Design the lid that keeps water out of the boat's drive hold. There is one hold in each hull, and the two are mirror images. We build 100 a year.

Take the middle of the hold's frame as datum. The frame is HDPE, 82 mm across and 140 mm long with 8 mm corners, round a 72 × 96 mm opening. Two M5 inserts lie on its long centre line, 60 mm ahead and aft. A soft gasket and 5 mm spacers lie between frame and lid.

Above, a deck fairing's 4 mm wall comes down 40 to 44 mm inboard and needs something to stand on. The fairing's M6 lock needs a closed-end rivet nut with a seal under its head, 9 mm in body, 27 mm outboard and 1 mm ahead. Below hangs an 84 mm long aluminium plate with about 0.2 kg of motor electronics, which must come out with the lid.

Temperatures go 35 K above the workshop's.

A flat 3 mm plate of 5052-H32 is enough, and it can be welded to the hanging aluminium plate. It is laser-cut, with no bends, so the same blank serves either hull when turned over.

The outline follows the frame with its 8 mm corners but reaches 4 mm further inboard. That makes it 86 × 140 mm, and its edge lies 45 mm from the datum, just past the fairing's wall.

HDPE outgrows aluminium. Over the 120 mm between screws, 35 K gives 120 × 35 × 0.000127 = 0.53 mm. So one screw has a round 5.5 mm hole that locates the lid, and the other has a slot with 1.25 mm of play each way. A 9 mm hole takes the rivet nut. There are no other openings to seal.

The model, in build123d:

```python
"""Stern lid."""

from collections import namedtuple
from build123d import *

UP = (0, 0, 1)
CLEAR = {3: 3.4, 3.5: 4, 4: 4.5, 5: 5.5, 6: 6.6}  # clearance holes
LOCK_X = 74
STERN_LOCK_Y = 505
Hold = namedtuple("Hold", "y length windows_y window_length screws_y lock_y")  # windows and screws count from its middle
DRIVE_HOLD = Hold(506, 140, (0,), 96, (-60, 60), STERN_LOCK_Y)
HOLD_X = 47
COAMING_WIDTH = 82
COAMING_RADIUS = 8
PLATE_THICK = 3
HEAT_SLOT = 2  # HDPE outgrows aluminium by 0.53 between the lid's screws at 35 K from the shop's temperature
LID_SHELF = 4
RIVET_NUT_D = 9


def growing_holes(places, d):
    """Screw holes along x of a plate on HDPE: the one nearest the middle locates it, and the others are slots."""
    datum = min(places, key=lambda x: abs(x - (places[0] + places[-1]) / 2))
    with BuildSketch() as sketch:
        with Locations((datum, 0)):
            Circle(d / 2)
        with Locations(*[(x, 0) for x in places if x != datum]):
            SlotCenterToCenter(HEAT_SLOT, d)
    return sketch.sketch


def hold_plan(hold, out=0, shelf=0):
    """The coaming's outline, grown by out, and by shelf on its inboard side."""
    with BuildSketch() as sketch:
        with Locations((-shelf / 2, 0)):
            RectangleRounded(COAMING_WIDTH + 2 * out + shelf, hold.length + 2 * out, COAMING_RADIUS + out)
    return sketch.sketch


hold = DRIVE_HOLD
vents_y = ()

with BuildPart() as lid:
    extrude(hold_plan(hold, shelf=LID_SHELF), PLATE_THICK, dir=UP)
    extrude(growing_holes(hold.screws_y, CLEAR[5]).rotate(Axis.Z, 90), PLATE_THICK, dir=UP, mode=Mode.SUBTRACT)
    with Locations((LOCK_X - HOLD_X, hold.lock_y - hold.y)):
        Hole(RIVET_NUT_D / 2)
    for y in vents_y:
        with Locations((0, y - hold.y)):
            Hole(16.5 / 2)

result = lid.part
```
